This is the cell-side face of a sandwich panel in an exhibit's solar wing. The panel is 1390 × 960 mm, on an aluminium honeycomb core 25 mm thick with 4.8 mm cells. Edge members and core are glued to the inner face. The core is four slabs, with straight ducts 14 mm wide between them for wires and ropes: one on the long centre line, and one 236 mm each side of it.

Hinges at the short ends, 200 mm each side of the centre line, bring in up to 270 N m of bending. An equal face on the other side shares it. Close to the hinges the stress may be nearly three times the average.

Four solar laminates cover the outside, centred at 173 and 519 mm each side of the middle. Each has a wire tab on the long centre line, 139 mm to either side of its own centre, and the wires must pass inside. The wing's weight is critical. Sixteen a year.

The two faces work as a couple 25.3 mm apart, so 270 N m puts 10.7 kN into each. Over 960 × 0.3 mm that is 37 MPa on average, and perhaps 100 near the hinges. 5052-H32 bears that at 0.3 mm, and the sheet weighs only 1.1 kg.

A thin skin could also dimple into the honeycomb's cells. For 4.8 mm cells that takes about 600 MPa, so the metal would yield first. Over the ducts it would not: a strip 14 mm wide, with its long edges taken as hinged, buckles at 3.7 × 70,000 × (0.3/14)², or about 120 MPa. The outer ducts pass only 36 mm from the hinges' lines, where I expect perhaps 100. The glued sheet beyond a duct holds its edges better than hinges would, so I see no need for a thicker sheet, but the margin is small and the ducts must not be made wider.

The skin is laser cut to 1390 × 960 mm, with eight 8 mm holes on the long centre line under the laminates' tabs. There they are hidden by the cells and 200 mm away from the hinges' lines.

The outside is anodised clear. The inner face stays bare and is etched, because the glue carries all the load.

The part in build123d (millimetres):

```python
"""Front skin."""

from build123d import *

PANEL_L = 1390
PANEL_W = 960
SKIN_T = 0.3
FIELD_L = 318
FIELD_PITCH = 346


def holes(points, d, mode=Mode.SUBTRACT):
    with Locations(*points):
        Circle(d / 2, mode=mode)


FIELDS = [((k - 1.5) * FIELD_PITCH, 0) for k in range(4)]
FIELD_TABS = [(x + k * (FIELD_L / 2 - 20), y) for x, y in FIELDS for k in (-1, 1)]
leads = FIELD_TABS

with BuildPart() as skin:
    with BuildSketch():
        Rectangle(PANEL_L, PANEL_W)
        if leads:
            holes(leads, 8)  # under the cells
    extrude(amount=SKIN_T)

result = skin.part
```
